A gear for the drive of a care bed's linear actuator. The bed is slept on, so it has to run quietly.

- **Datum:** the gear's mid-plane, on its own axis.
- **Worm:** steel, one start, right-hand, 3.97 mm lead. Outside 11.2 mm, root 6.2 mm, 20° flanks; the gaps in its thread are 2.3 mm wide at the pitch line. Its axis passes 23 mm from the gear's, at right angles, in the mid-plane.
- **Ratio:** 30:1.
- **Hub:** steel, 21.5 mm across, from −8 to 9 mm. Twelve round lobes, 2.4 mm across and 4.5 mm long, stand out of it at the mid-plane. The gear grips these for good.
- **Torque:** 6.8 N m either way, 2 minutes in 20.
- **Room:** a bore of 39.9 mm, from −9 to 9 mm.
- **Grease:** once, for life.
- **Yearly need:** 50,000.

Plastic teeth on a steel worm run quieter than metal on metal. The force on them is 6.8 N m / 19 mm = 360 N. If one tooth took it all at its tip, the stress near the root would be about 50 MPa. Acetal, at about 65 MPa, leaves too little once warm, so I use PA6-GF30.

The blank is moulded over the hub, so the lobes are gripped without play. The teeth are then hobbed on the hub's bore, which makes them run true to the screw.

There are 30 teeth of module 1.25, at a helix of 8.5° to suit the worm. At the pitch line they are 2.15 mm thick, more than half the pitch, as the worm's wide gaps allow, and about 0.13 mm of backlash remains.

The wheel is 12 mm wide and 39.3 mm across, 0.3 mm clear of the bore all round. A ring groove on each side leaves a 4.5 mm web, so the moulding has no thick mass between hub and rim.

CAD program (CadQuery, mm):

```python
"""Worm wheel."""

from math import acos, atan, cos, degrees, pi, radians, sin, tan
import cadquery as cq

MODULE, TEETH, PRESSURE, HELIX, SHIFT, WHEEL_D, WHEEL_W, WEB = 1.25, 30, 20, 8.5, -0.25, 39.3, 12, 4.5
THICKEN = 0.4  # added to the teeth's thickness, as the steel thread is thin; at the pitch line SHIFT takes 0.23 of it back
WHEEL_R = MODULE * TEETH / 2 / cos(radians(HELIX))
HUB_D = 21.5
LOBES = 12
LOBE_D = 2.4


def wheel_blank():
    inner, outer = HUB_D / 2 + 2, WHEEL_D / 2 - 4.9
    recess = (
        cq.Workplane("XZ")
        .polyline([(inner + 0.2, WEB / 2), (outer - 0.2, WEB / 2), (outer, WHEEL_W / 2), (inner, WHEEL_W / 2)])
        .close()
        .revolve(360, (0, 0, 0), (0, 1, 0))
    )
    lobes = (
        cq.Workplane("XY", origin=(0, 0, -WEB / 2))
        .polarArray(HUB_D / 2, 180 / LOBES, 360, LOBES)
        .circle(LOBE_D / 2)
        .extrude(WEB)
    )
    return (
        cq.Workplane("XY")
        .cylinder(WHEEL_W, WHEEL_D / 2)
        .faces(">Z")
        .workplane()
        .hole(HUB_D)
        .cut(recess)
        .cut(recess.mirror("XY"))
        .cut(lobes)
    )


def tooth_gap():
    """The room between two involute teeth, about the y axis."""
    pitch = atan(tan(radians(PRESSURE)) / cos(radians(HELIX)))
    base, root, tip = WHEEL_R * cos(pitch), WHEEL_R + (SHIFT - 1.25) * MODULE, WHEEL_D / 2 + 0.2
    half = pi / 2 / TEETH - (SHIFT * MODULE * tan(pitch) + THICKEN / 2) / WHEEL_R

    def flank(r, side):
        roll = acos(base / r)
        angle = half + tan(roll) - roll - tan(pitch) + pitch
        return side * r * sin(angle), r * cos(angle)

    return (
        cq.Workplane("XY")
        .moveTo(*flank(base, -1))
        .threePointArc(flank(WHEEL_R, -1), flank(tip, -1))
        .lineTo(*flank(tip, 1))
        .threePointArc(flank(WHEEL_R, 1), flank(base, 1))
        .threePointArc((0, root + 0.1), flank(base, -1))
        .close()
        .val()
    )


reach = WHEEL_W / 2 + 0.5
twist = degrees(reach * tan(radians(HELIX)) / WHEEL_R)
profile = tooth_gap()
gap = cq.Workplane(
    obj=cq.Solid.makeLoft(
        [profile.moved(cq.Location((0, 0, s * reach), (0, 0, 1), s * twist)) for s in (-1, 1)]
    )
)

wheel = wheel_blank()
for i in range(TEETH):
    wheel = wheel.cut(gap.rotate((0, 0, 0), (0, 0, 1), i * 360 / TEETH))

result = wheel
```
